Renters of a flatbed robot may add a second screen at its front. Provide the plate that carries it.

Measure from the middle of the front rail's top edge, on the face toward the deck:
- The rail has four M6 threads, at ±35 sideways, 11 and 30 down. It is 8 thick.
- A steel plate lies 40 below the rail's top and limits the part downward.
- The screen's clamp takes four M5 screws in a row, at ±10 and ±30, 18 up.
- The screen's back needs support to at least 110 up.
- People lean on it: 200 N at the top, forward or back. A haul of 500 N may bend it, but not tear it off.
- No sharp edge may point up.
- Outdoors. One per vehicle, 150 a year.

This is a small cantilever that has to bear leaning people. A laser-cut plate with one fold does it. It is 112 mm wide and stands from 39 mm below the rail's top to 128 mm above.

Leaning toward the deck is the worse case, since the plate then hangs on its upper screws. 200 N at 139 mm give 27.8 N m. Two 6.6 mm holes leave 98.8 mm of width, so 3 mm sheet sees 27,800 / (98.8 x 3² / 6) = 188 MPa. In 2 mm it would be 422 MPa, above the yield of S355. In 3 mm S235 the margin would be only a quarter, so I use S355. A haul of 500 N bends the plate, but puts only 500 x 167 / 28 / 2 = 1.5 kN on each upper screw.

The top is folded outward by 18 mm, away from the deck. People who lean on it from the deck's side meet a rounded bend, and the free edge stays straight. Those who lean from the front press on the lip's cut edge, where square corners and raw edges could hurt them. So the lip's two corners are rounded to a radius of 10 mm, and the edges round the lip and down the plate's sides by 0.5 mm.

The lower end stops 1 mm above the steel plate, so the screws alone set the height. The screen's four holes are 5.5 mm.

The model, in CadQuery:

```python
"""Upright. The rail's top edge lies at z = 637, and its face toward the deck at y = 0; +y points away from the deck."""

import cadquery as cq


def both(spots):
    """The spots and their mirror images across the first coordinate."""
    return [(side * a, b) for a, b in spots for side in (1, -1)]


CLEAR = {3: 3.4, 4: 4.5, 5: 5.5, 6: 6.6, 8: 9, 10: 11}  # clearance holes
DECK_Z = 597
UPRIGHT_SCREWS, UPRIGHT_TOP = both([(35, 607), (35, 626)]), 765


def standing_plate(width, top, lip, t):
    """A plate on the rail's inner face, with a lip turned outward."""
    radius = t  # inside the bend
    return (
        cq.Workplane("YZ")
        .moveTo(0, DECK_Z + 1)
        .lineTo(0, top - t - radius)
        .tangentArcPoint((radius, top - t), relative=False)
        .lineTo(lip, top - t)
        .lineTo(lip, top)
        .lineTo(radius, top)
        .tangentArcPoint((-t, top - t - radius), relative=False)
        .lineTo(-t, DECK_Z + 1)
        .close()
        .extrude(width / 2, both=True)
    )


t = 3
back = cq.Workplane("XZ", origin=(0, -t, 0))

result = (
    standing_plate(112, UPRIGHT_TOP, 18, t)
    .edges("|Z").edges(">Y").fillet(10)  # the lip's corners, which people lean on
    .edges("|X").edges(">Y").fillet(0.5)  # runs on round the corners and down the sides
    .copyWorkplane(back).pushPoints(UPRIGHT_SCREWS).hole(CLEAR[6])
    .copyWorkplane(back).pushPoints(both([(10, 655), (30, 655)])).hole(5.5)
)
```
